- Purpose: steadies the sliding rod of an outdoor actuator just behind its lip seal.
- Rod: polished stainless tube, 28 mm, moving 200 mm at up to 32 mm/s, 25% duty.
- Housing: an aluminium cap with a 33 mm bore, 9 mm deep, ending on a ledge with a 29 mm hole. The lip seal closes the open side once the guide is in.
- Load: worst with the rod extended, level and pinned at both ends. The front pin then carries at most half of the actuator's 73 N, 276 mm beyond the nut's slider. The guide is 39 mm beyond it: 36 x 276 / 39 = 255 N.
- Grease from the tube reaches it. Dust and rain are kept off by the seal.
- Temperature: -20 to 60 °C.
- 6,000 a year, one per actuator.

At 255 N over 28 x 9 mm the pressure is only 1 MPa, so wear resistance and a surface that won't score the polished rod matter more than strength. Acetal gives both, and a plain ring is quickly turned from bar.

The outside is 33.1 mm, a 0.1 mm press in the cap. Pressing closes the bore by about as much, so it is turned to 28.2 mm to finish near 28.1 mm and leave the rod 0.1 mm of clearance. A 0.7 mm long taper down to 32.4 mm starts the ring squarely in its bore.

The press alone can't be relied on in frost. From 20 to -20 °C acetal shrinks more than aluminium by 33 x 0.00009 x 40 = 0.12 mm, which uses up the 0.1 mm. The ring is therefore the full 9 mm long, so that ledge and seal hold it endways when it is loose.

CAD program (build123d, mm):

```python
"""Rod guide."""

from build123d import *

GUIDE_D = 33
GUIDE_BORE = 28.2
GUIDE_L = 9
GUIDE = [(GUIDE_D - 0.6, 0), (GUIDE_D + 0.1, 0.7), (GUIDE_D + 0.1, GUIDE_L)]


def half_section(outside, inside=()):
    """The face that revolves into a turned piece; both outlines run upward."""
    foot = [] if inside and inside[0][1] == outside[0][1] else [(0, outside[0][1])]
    head = [] if inside and inside[-1][1] == outside[-1][1] else [(0, outside[-1][1])]
    return ring_section([*foot, *outside, *head, *inside[::-1]])


def ring_section(points):
    with BuildSketch(Plane.XZ) as sketch:
        Polygon(*[(d / 2, z) for d, z in points], align=None)
    return sketch.sketch


outside = GUIDE
inside = [(GUIDE_BORE, 0), (GUIDE_BORE, GUIDE_L)]

with BuildPart() as piece:
    revolve(half_section(outside, inside), Axis.Z)

result = piece.part
```
